This is the fixed body of a drone's outrunner motor, between its mount and its spinning bell. Heights count from the mounting face.

- Mount: four M6 screws on a 54 mm circle at 45 degrees, reaching 10.5 in; a 30.9 mm pilot, 2 high. A cover leaves a 67 mm opening round the foot up to 4 mm.
- Shaft: 17 mm, in two 6003 bearings (35 x 10) at 8 to 18 and 66 to 76, kept apart by a loose spacer between their outer rings and a sleeve between the inner ones, both 48 long. It pulls or pushes with 445 N.
- Stator: bore 42.1, length 42, from 37.5 up; 126 outside. Its coils stand out 4.5 at each end and need 2 mm of air. Torque 31 N m.
- Bell: 138 mm outside, its rim at 32. Its cap closes the space at 86.
- Three 5 mm leads come up at x -10, 0 and 10, y 26.5.
- Rain gets in and must get out; the coils need cooling air.
- 800 a year.

Bearings and stator must share one axis or the air gap won't be even, so a single turned piece carries both. 6061 conducts heat well and cuts cleanly.

The foot is a 66 mm neck, which passes the cover. At 24 mm it opens into a dish as wide as the bell, whose top at 31 leaves 2 mm under the coils and 1 mm under the rim. From it rises a 42 mm stem with a shoulder at 37.5 for the stator. The stator is bonded on: 31 N m over 42 mm of length puts 0.27 MPa on the glue.

The bore is 35 from the top down to 8, so both bearings go in from one end. Below them a 31 mm shoulder takes thrust one way and fits the mount's pilot; a circlip groove above takes it the other way. Six vents milled through the dish let air in and water out. The leads have 7 mm holes, with room for potting.

The part in build123d (millimetres):

```python
"""Motor base."""

import math
from typing import NamedTuple
from build123d import *

LEAD = 0.5  # lead-in chamfers
PITCH = {3: 0.5, 4: 0.7, 5: 0.8, 6: 1, 8: 1.25, 12: 1.5}
CLEAR = {3: 3.4, 4: 4.5, 5: 5.5, 6: 6.6, 8: 9}  # ISO 273, medium
Z = Vector(0, 0, 1)
UP = (Align.CENTER, Align.CENTER, Align.MIN)
NECK_D = 66
NECK_H = 24
DISH_D = 118
DISH_H = 31
CAN_D = 138
FOOT_PCD, PHASE_R, PHASE_PITCH, PHASE_D = 54, 26.5, 10, 7
BEARING_D = 35
BEARING_W = 10
BEARING_Z = (8, 66)
SHOULDER_D = 31
STEM_D, STEM_H, STEM_SEAT_D = 42, 81, 45
RING_GROOVE = 37
RING_SLOT = 1.6
STATOR_L = 42
STATOR_FOOT = 37.5
STATOR_Z = (STATOR_FOOT, STATOR_FOOT + STATOR_L)
CAP_D = 146
VENT_R, VENTS, SPOKE, VENT_FILLET = (36, 62), 6, 8, 5.5


class Holes(NamedTuple):
    """Holes of one kind: drill, tap, ream, flat (a counterbore) or sink (countersunk, for a screw of size d)."""

    kind: str
    d: float
    depth: float
    along: Vector
    at: list
    blind: bool = False

    @property
    def drilled(self):
        return self.depth + (2.5 * PITCH[self.d] if self.kind == "tap" and self.blind else 0)


def cut_holes(*sets):
    for holes in sets:
        with Locations(*[Plane(at, z_dir=holes.along) for at in holes.at]):
            if holes.kind == "sink":
                Cone(1.12 * holes.d, holes.d / 2, 0.62 * holes.d, align=UP, mode=Mode.SUBTRACT)
            if holes.kind == "ream":
                Cone(holes.d / 2 + 0.3, holes.d / 2 - 0.2, 0.5, align=UP, mode=Mode.SUBTRACT)
            if holes.drilled > holes.depth:
                Cylinder((holes.d - PITCH[holes.d]) / 2, holes.drilled, align=UP, mode=Mode.SUBTRACT)
            Cylinder((CLEAR[holes.d] if holes.kind == "sink" else holes.d) / 2, holes.depth, align=UP, mode=Mode.SUBTRACT)


def boss(at, along, d, length, mode=Mode.ADD):
    with Locations(Plane(at, z_dir=along)):
        Cylinder(d / 2, length, align=UP, mode=mode)


def rounded(points, radius=0, plane=Plane.XY):
    """A sketch through the corners, rounded to the radius."""
    turn = sum(a[0] * b[1] - a[1] * b[0] for a, b in zip(points, points[1:] + points[:1]))
    with BuildSketch(plane, mode=Mode.PRIVATE) as sketch:
        Polygon(*(points if turn > 0 else points[::-1]), align=None)
        if radius:
            fillet(sketch.vertices(), radius)
    return sketch.sketch


def turned(profile, axis=Axis.Z, mode=Mode.ADD):
    """Revolves a profile of (diameter, place along the axis)."""
    section = [(z, d / 2) for d, z in profile] if axis == Axis.X else [(d / 2, z) for d, z in profile]
    revolve(rounded(section, plane=Plane.XZ), axis, mode=mode)


def polar(radius, angle):
    return radius * math.cos(math.radians(angle)), radius * math.sin(math.radians(angle))


def circle_of(pcd, count=4, start=45):
    return [polar(pcd / 2, start + k * 360 / count) for k in range(count)]


def level(points, z):
    return [(x, y, z) for x, y in points]


PHASES = [(k * PHASE_PITCH, PHASE_R) for k in (-1, 0, 1)]


def cut_vents(low, high):
    with BuildSketch(Plane.XY.offset(low), mode=Mode.PRIVATE) as vents:
        Circle(VENT_R[1])
        Circle(VENT_R[0], mode=Mode.SUBTRACT)
        with PolarLocations(0, VENTS):
            Rectangle(CAP_D, SPOKE, align=(Align.MIN, Align.CENTER), mode=Mode.SUBTRACT)
        fillet(vents.vertices(), VENT_FILLET)
    extrude(vents.sketch, high - low, dir=Z, mode=Mode.SUBTRACT)


RING_Z = BEARING_Z[1] + BEARING_W
BASE_FOOT = [(NECK_D - 2 * LEAD, 0), (NECK_D, LEAD), (NECK_D, NECK_H), (DISH_D, NECK_H + 1), (CAN_D, DISH_H - 1), (CAN_D, DISH_H)]
BASE_STEM = [(STEM_D - 2 * LEAD, STEM_H), (STEM_D, STEM_H - LEAD), (STEM_D, STATOR_Z[0]), (STEM_SEAT_D, STATOR_Z[0]), (STEM_SEAT_D, DISH_H), (CAN_D, DISH_H)]
BASE_BORE = [(BEARING_D + 2 * LEAD, STEM_H), (BEARING_D, STEM_H - LEAD), (BEARING_D, BEARING_Z[0]), (SHOULDER_D, BEARING_Z[0]), (SHOULDER_D, 0)]
BASE_HOLES = [Holes("tap", 6, 13, Z, level(circle_of(FOOT_PCD), 0), True), Holes("drill", PHASE_D, DISH_H, Z, level(PHASES, 0))]

with BuildPart() as base:
    turned(BASE_FOOT + BASE_STEM[-2::-1] + BASE_BORE)
    boss((0, 0, RING_Z), Z, RING_GROOVE, RING_SLOT, Mode.SUBTRACT)
    cut_vents(NECK_H - 1, DISH_H)
    cut_holes(*BASE_HOLES)

result = base.part
```
